In an arm's wrist joint this hollow shaft joins motor, brake and reducer, at up to 3,000 rpm and 0.5 N m. Measured rearward from the reducer's input face: that face has a 19 bore and six M3 threads, 6.5 deep, on a 27.5 circle. A magnet ring of bore 33 is bonded on from 0 to 12. A wave spring, 39.6 outside and 33.2 inside, works from 14.6 to 16.5, pressing a brake star with a 33.1 hole (16.5 to 18) against a bronze ring with a 21.9 hole (18 to 19.5), which is clamped to this shaft. A 20 x 32 x 7 bearing starts at 23, and behind it an encoder ring is pressed on with 0.04 interference, up to 36. A 16 mm tube runs through the middle and must not touch; windings leave 45 across. We need 150 a year.

All these seats must run true to one another, so I turn them on one piece of bar. The encoder ring settles the alloy: 0.04 on 20 is 0.2 %, which can stress the thin wall to about 140 MPa. That is over half of what 6061 bears, so I use 7075-T6, anodised.

The bore is 17, which leaves 0.5 round the tube and a 1.5 wall under the bearing.

From the front come a pilot of 18.97, 2 long, for the reducer's bore, and the magnets' seat of 32.94, with room for glue. A 40 mm collar from 12 to 14.6 stops the magnets on one side and backs the spring on the other. A step of 32.8 then centres spring and star, and ends at 18, where the bronze ring seats.

Behind it the shaft narrows to 21.6. This lets six M3 screws pass from the rear through 3.4 holes, so one set clamps the bronze ring and fastens the shaft to the reducer. The bearing's seat is 20.012, a light press fit.

The model, in build123d:

```python
"""Small rotor shaft. The reducer's input face lies on z = -5.5, and rearward is toward -z."""

import math
from types import SimpleNamespace as Sizes
from build123d import *

RUNNING_GAP = 1
FIT_PLAY = 0.03
GLUE_PLAY = 0.06
LEAD_IN = 0.5
BEARING_GRIP = 0.012
BAND_STEP = 1.5
BAND_STRETCH = 1.5
CAP_WALL = 2.5
CAP_THREAD = 4.6  # how far a cap's screws enter their standoffs
CLUTCH_T = 1.5
ROTOR_SCREWS = 6
MAGNET_OVER = 1
COVER_RIM = 3.5
COVER_T = 11
BEARING_SINK = 1.5
TUBE_BEARING_W = 4
AXIAL_GAP = 0.5
RING_W = 3
RING_STEP = TUBE_BEARING_W + 2 * AXIAL_GAP
RING_HUB = 4.5
TUBE_STEP = 1
PIN_D = 4
BOARD_T = 1.6


def neck_sizes(**sizes):
    """The sizes of a neck and of the spigot that it takes."""
    s = Sizes(**{"deep": sizes["band"], **sizes})
    s.band_seat = s.neck - 2 * BAND_STEP
    s.band_bore = s.band_seat - BAND_STRETCH
    s.clock_deep = s.clock_l + 0.5 - (s.band_seat - s.spigot) / 2
    return s


def module(**sizes):
    """The sizes of one joint module, with the heights of its stack from the output back to the cap."""
    s = neck_sizes(**sizes)
    s.neck_floor = s.neck_face - s.band
    s.mouth = s.gear_od + 0.5
    s.seat = s.front - s.gear_out
    s.gear_end = s.seat - s.gear_depth
    s.input = s.seat - s.gear_in
    s.stack_top = s.input - MAGNET_OVER
    s.stack_end = s.stack_top - s.stack
    s.hub_end = s.input - s.hub
    s.clutch = 2 * (s.pin_r - PIN_D / 2 - 1)
    s.clutch_seat = s.hub_end + s.star_t + s.wave_h + (s.nested - 1) * s.wave_t
    s.cover_seat = s.hub_end - CLUTCH_T - 2
    s.cover_back = s.cover_seat - COVER_T
    s.shaft_end = s.cover_back - AXIAL_GAP - RING_W
    s.ring_z = s.shaft_end - RING_STEP
    s.tube_shoulder = s.shaft_end - AXIAL_GAP
    s.tube_seat = s.tube - TUBE_STEP
    s.tube_end = s.ring_z - RING_W - RING_HUB
    s.board_z = s.cover_seat - COVER_RIM - s.lower_post
    s.cap_seat = s.board_z - BOARD_T - s.upper_post
    s.cap_land = s.cap_l - CAP_THREAD
    s.cap_end = s.cap_seat - s.cap_land - CAP_WALL
    s.spigot_end = s.front + RUNNING_GAP + s.band
    s.web_top = s.front + s.web
    return s


SMALL = module(
    name="Small", barrel=84, front=50, rear=39, slant=9, cap_round=5,
    neck=78, neck_face=51.5, band=9, spigot=68, neck_m=3, neck_l=8, neck_n=6, clock_l=8,
    pocket_floor=35.5, pocket_z=(-28, 18), pocket_w=40, way_x=32.5,  # cable way
    gear_od=78, gear_flange=7, gear_pcd=71, gear_n=8, gear_m=3, gear_l=12, gear_body=64, gear_depth=28.5,  # size 17 reducer
    gear_out=20, gear_in=35.5, gear_bore=19, out_d=54, out_pcd=40, out_l=10, in_d=33, in_pcd=27.5,
    stator=60, stack=10, winding=4.5, rim=1.8, stator_bore=43, rotor_bore=33, hub=18, rotor_l=25,  # frameless motor
    shaft=20, shoulder=21.6, shaft_bore=17, bearing=32, preload=(31.6, 26.4), tube=16, tube_bore=12, tube_bearing=21, bridge=42, web=5, recess=48, seal=1.5,
    star=48, star_t=1.5, pin_r=23, pilot=32.8, wave=(39.6, 33.2), waves=4, nested=1, wave_t=0.45, wave_h=1.9, wave_free=2.6,  # brake and its slip clutch
    cover=76, cover_hub=59, post_r=34, lower_post=25, upper_post=8, cap_l=6, ring=30, board=75, board_hole=14,
    phase=1.4, inner_plug=12, outer_plug=22, motor_plug=(23, 8.5), pegs=[(18.4, 8.5)],  # the mouths of the sockets
)
CLEAR = {2.5: 2.9, 3: 3.4, 4: 4.5, 5: 5.5, 6: 6.6, 8: 9}
CUT = Mode.SUBTRACT


def sin(degrees):
    return math.sin(math.radians(degrees))


def cos(degrees):
    return math.cos(math.radians(degrees))


def tan(degrees):
    return math.tan(math.radians(degrees))


def polar(r, angle):
    return r * cos(angle), r * sin(angle)


def bolt_circle(pcd, count):
    """Evenly spaced places that straddle the x axis."""
    return [polar(pcd / 2, (k + 0.5) * 360 / count) for k in range(count)]


def at_height(points, z):
    return [Pos(x, y, z) for x, y in points]


def rod(d, z0, z1, mode=Mode.ADD):
    with Locations((0, 0, (z0 + z1) / 2)):
        Cylinder(d / 2, abs(z1 - z0), mode=mode)


def drill(places, d, depth):
    """Plain holes, each going down its place's own z."""
    with Locations(*places):
        rod(d, 0, -depth, CUT)


def shape(points, plane=Plane.XY):
    """A face through corners (x, y) or (x, y, radius)."""
    path = []
    for before, here, after in zip([points[-1], *points], points, [*points[1:], points[0]]):
        p, r = Vector(*here[:2]), here[2] if len(here) > 2 else 0
        u, v = (Vector(*before[:2]) - p).normalized(), (Vector(*after[:2]) - p).normalized()
        half = u.get_angle(v) / 2
        path.append((p + u * (r / tan(half)), p + (u + v).normalized() * (r / sin(half) - r), p + v * (r / tan(half))) if r else (p, None, p))
    edges = []
    for (start, middle, end), following in zip(path, [*path[1:], path[0]]):
        if middle is not None:
            edges.append(Edge.make_three_point_arc(start, middle, end))
        if (following[0] - end).length > 1e-6:
            edges.append(Edge.make_line(end, following[0]))
    face = Face(Wire(edges))
    return plane.location * (face if face.normal_at().Z > 0 else -face)


def chamfered(outline):
    """A turned outline of (r, z) or (r, z, chamfer), with its chamfers drawn out."""
    points = []
    for before, here, after in zip([outline[-1], *outline], outline, [*outline[1:], outline[0]]):
        p = Vector(*here[:2])
        ends = [p + (Vector(*n[:2]) - p).normalized() * here[2] for n in (before, after)] if len(here) > 2 else [p]
        points += [(q.X, q.Y) for q in ends]
    return points


def turn(outline, mode=Mode.ADD):
    revolve(shape(chamfered(outline), Plane.XZ), Axis.Z, mode=mode)


def rotor_shaft_outline(s):
    """From the rear: seat and shoulder of the bearing, pilot for the brake's star, collar, seat of the magnets, and the wave generator's pilot."""
    bore, pilot, hub, seat = s.shaft_bore / 2, (s.gear_bore - FIT_PLAY) / 2, (s.rotor_bore - GLUE_PLAY) / 2, (s.shaft + BEARING_GRIP) / 2
    collar, shoulder = s.stack_end - MAGNET_OVER, s.cover_seat - BEARING_SINK
    return [(bore, s.shaft_end, 0.3), (seat, s.shaft_end, LEAD_IN), (seat, shoulder), (s.shoulder / 2, shoulder), (s.shoulder / 2, s.hub_end),
            (s.pilot / 2, s.hub_end, 0.3), (s.pilot / 2, s.clutch_seat), (s.clutch / 2, s.clutch_seat), (s.clutch / 2, collar), (hub, collar),
            (hub, s.input, 0.3), (pilot, s.input), (pilot, s.input + 2, 0.3), (bore, s.input + 2, 0.3)]


s = SMALL

with BuildPart() as part:
    turn(rotor_shaft_outline(s))
    drill(at_height(bolt_circle(s.in_pcd, ROTOR_SCREWS), s.input), CLEAR[3], s.hub)

result = part.part
```
